A robot's cast base has an opening at its rear, 132 mm wide and from 22 to 222 mm above its foot, in a flat face 245 mm high that narrows upward from 176 to 165 mm. This part closes it on a 1 mm gasket, to IP54, and carries the arm's two plug-in connectors. Their cut-outs are 35 x 86 and 35 x 64 mm, with M4 screws at 32 x 103 and 32 x 83 mm; the flanges are 44 mm wide, 114 and 94 mm long, and locking levers swing at their sides. Behind it hangs a 100 x 76 mm battery board on M3 spacers at 90 x 66 mm. The connectors' screws and the spacers' studs go in with thread lock, which also seals their holes. It must come off for service. 200 a year.

The plate has to press a gasket evenly and hold threads, so it is 6 mm 6061-T6. That gives M4 more than eight turns, so no nuts are needed behind it. Laser cutting makes outline and cut-outs; the holes are drilled and tapped in a jig.

At 162 x 234 mm it stays on the face even at its narrow top. Eight M4 screws run down the two sides, 72 mm apart, in the middle of the 15 mm land beside the opening. Across the top and bottom, though, they alone would leave 148 mm without a screw. There the plate would bow and not press the thin rubber in the middle, and so miss IP54. One more M4 screw therefore stands at the middle of each of these edges, 14 and 230 mm above the foot, which brings the gaps down to 74 mm, much as on the sides. Under the same pressure, a plate bows a sixteenth as far over half the gap. The gasket's designer is asked for a 4.5 mm hole at each of these two places, and the base's designer for an M4 thread 9 mm deep.

The connectors stand side by side, 32 mm either side of the centre, which leaves 20 mm between flanges for the levers. They sit low, centred 84 and 94 mm above the foot. The board is centred at 182 mm, so its lower edge stays 17 mm above the connectors' cut-outs.

The model, in FreeCAD:

```python
"""Connector plate, lying flat: x runs across the base's rear, y up from the base's foot, z outward from the gasket."""

import FreeCAD as App
import Part
from FreeCAD import Vector

CLEARANCE = {3: 3.4, 4: 4.5, 5: 5.5, 6: 6.6, 8: 9, 10: 11, 12: 13.5, 16: 17.5}


def corners(a, b, centre=(0, 0)):
    return [(centre[0] + i * a, centre[1] + j * b) for i in (-1, 1) for j in (-1, 1)]


def tapped(way, level, spots, size, depth):
    """Threaded holes with a countersink. They enter the face that looks that way along z at that level."""
    inward = Vector(0, 0, -way)
    wide, r = (size + 0.6) / 2, size / 2
    sink = wide - r
    holes = []
    for x, y in spots:
        at = Vector(x, y, level)
        cone = Part.makeCone(wide, r, sink, at, inward)
        bore = Part.makeCylinder(r, depth - sink, at + inward * sink, inward)
        holes.append(cone.fuse(bore))
    return holes


def passing(level, spots, size, grip):
    return [Part.makeCylinder(CLEARANCE[size] / 2, grip + 1, Vector(x, y, level), Vector(0, 0, -1)) for x, y in spots]


def rounded_plate(x, y, r, thickness):
    """A plate with rounded corners between those limits."""
    box = Part.makeBox(x[1] - x[0], y[1] - y[0], thickness, Vector(x[0], y[0], 0))
    upright = [e for e in box.Edges if abs(e.Vertexes[0].Z - e.Vertexes[-1].Z) > 1e-6]
    return box.makeFillet(r, upright)


CONNECTOR_CUT = 35
CONNECTOR_PITCH = 32
# the lengths of each connector's cut-out and between its screws
CONNECTORS = {"Power": (86, 103),   # heavy-duty connector size 16B, modular, 400 V: 6 poles 40 A, 20 poles 16 A, 8 poles 10 A
              "Signal": (64, 83)}   # heavy-duty connector size 10B, 42 poles, 250 V 10 A
BOARD_BOLTS = corners(45, 33)
PLATE_BOLTS = [(y, z) for y in (-74, 74) for z in (14, 86, 158, 230)] + [(0, 14), (0, 230)]  # the last two press the gasket's bottom and top edges
PLATE_T, PLATE_OUTLINE = 6, ((-81, 81), (5, 239), 6)
PLATE_CONNECTORS, BOARD_AT = [(32, 84), (-32, 94)], (0, 182)

openings = []
connector_bolts = []
for (cut, pitch), (x, y) in zip(CONNECTORS.values(), PLATE_CONNECTORS):
    opening = rounded_plate((x - CONNECTOR_CUT / 2, x + CONNECTOR_CUT / 2), (y - cut / 2, y + cut / 2), 3, PLATE_T + 2)
    openings.append(opening.translated(Vector(0, 0, -1)))
    connector_bolts += corners(CONNECTOR_PITCH / 2, pitch / 2, (x, y))

PLATE_HOLES = passing(PLATE_T, PLATE_BOLTS, 4, PLATE_T)
PLATE_TAPS = tapped(1, PLATE_T, connector_bolts, 4, PLATE_T + 2)
STANDOFF_HOLES = tapped(-1, 0, [(BOARD_AT[0] + x, BOARD_AT[1] + y) for x, y in BOARD_BOLTS], 3, PLATE_T + 1)

plate = rounded_plate(*PLATE_OUTLINE, PLATE_T)
result = plate.cut(openings + PLATE_HOLES + PLATE_TAPS + STANDOFF_HOLES)
Part.show(result)
```
